Each test station has two small air cylinders, each held at one end only by a threaded nose. One bracket design must serve both, 20 pieces a year.

Datums: the flat mounting face, and the face of the bracket that looks away from its fixing screws.
- Cylinder axis: 25 mm above the mounting face, parallel to it.
- Nose: M20 x 1.5, 12 mm long, with a nut 24 mm across flats and 7 mm high.
- M4 threads in the mounting face: 18 mm from the second datum, 19 mm to each side of the axis. In one place an M4 earth screw also passes into the wall, at the same 18 mm and 9 mm to one side of the axis.
- In one place the cylinder, 26 mm in diameter, lies over the screws; in the other it points away from them.
- Axial force: 188 N pushing, 158 N pulling, if the air regulator fails.
- The rod's end is up to 396 mm away and may stray 0.5 mm through the bracket's angle.
- Dry workshop.

An angle of 3 mm mild steel does this with one bend, and nickel plating keeps rust off. The worst bending is in the foot, across its three screw holes: 188 x 25 / (36.5 x 2.7² / 6) = 106 MPa, under half the yield stress.

The bend's angle matters more than strength. One degree of error would move the rod's end by 7 mm. So 0.3 mm is milled off the sole after bending, square to the upright within 0.02 mm. The bend leaves 21 mm of the foot's length flat, and over that the error comes to about 0.4 mm at the rod's end, within the 0.5 mm allowed.

The nose hole is 21 mm, so the cylinder can shift 0.5 mm and find its line before the nut is tightened. The upright tapers to a 14 mm radius round the hole, just covering the nut's corners. The foot is 50 mm wide, and its outer screws can be reached beside the cylinder. The earth screw goes in before the cylinder.

The part in build123d (millimetres):

```python
"""Cylinder bracket. The foot lies on z = 0; the upright's outer face is y = 0."""

import math
from build123d import *

X, Y, Z = Vector(1, 0, 0), Vector(0, 1, 0), Vector(0, 0, 1)
CUT = Mode.SUBTRACT
NOSE_D = 20
BRACKET_W, BRACKET_T, BRACKET_FOOT, BRACKET_RISE, BRACKET_R, BRACKET_TAPER = 50, 3, 25, 25, 14, 28
BRACKET_PITCH, BRACKET_SCREW, BRACKET_HOLE, BEND_R = 38, 18, NOSE_D + 1, 3  # the cylinder finds its line in the hole before its nut is tightened
BRACKET_EARTH = -9
BRACKET_SKIM = 0.3  # milled off the sole after bending, square to the upright within 0.02
SOLE_T = BRACKET_T - BRACKET_SKIM
BRACKET_APEX = BRACKET_RISE + BRACKET_R / math.sin(math.radians(BRACKET_TAPER))
BRACKET_HIP = BRACKET_APEX - BRACKET_W / 2 / math.tan(math.radians(BRACKET_TAPER))
CLEARANCE = {3: 3.4, 4: 4.5, 5: 5.5, 6: 6.6}


def stand(at, up, across=None):
    """The place whose z points along up, and whose x along across."""
    return Plane(origin=at, z_dir=up, x_dir=across or (Y if abs(up.X) > 0.9 else X)).location


def span(size, middle=0):
    return middle - size / 2, middle + size / 2


def barrel(d, length, at=(0, 0, 0), along=Z, mode=Mode.ADD):
    with Locations(stand(at, along)):
        Cylinder(d / 2, length, align=(Align.CENTER, Align.CENTER, Align.MIN), mode=mode)


def outline(plane, corners):
    """A sketch through corners (u, v, radius), which run anticlockwise."""
    with BuildSketch(plane) as sketch:
        Polygon(*[c[:2] for c in corners], align=None)
        for u, v, r in corners:
            if r:
                fillet(sketch.vertices().sort_by_distance((u, v, 0))[0], r)
    return sketch.sketch


t, w = BRACKET_T, BRACKET_W / 2
section = [(-BRACKET_FOOT, -BRACKET_SKIM, 0), (0, -BRACKET_SKIM, BEND_R + t), (0, BRACKET_APEX, 0),
           (-t, BRACKET_APEX, 0), (-t, SOLE_T, BEND_R), (-BRACKET_FOOT, SOLE_T, 0)]
gable = [(-w, 0, 0), (w, 0, 0), (w, BRACKET_HIP, 0), (0, BRACKET_APEX, BRACKET_R), (-w, BRACKET_HIP, 0)]
with BuildPart() as bracket:
    extrude(outline(Plane.YZ, section), w, both=True)
    extrude(outline(Plane.XZ, gable), BRACKET_FOOT, mode=Mode.INTERSECT)
    barrel(BRACKET_HOLE, t, (0, 0, BRACKET_RISE), -Y, CUT)
    for x in (*span(BRACKET_PITCH), BRACKET_EARTH):
        barrel(CLEARANCE[4], t, (x, -BRACKET_SCREW, 0), Z, CUT)

result = bracket.part
```
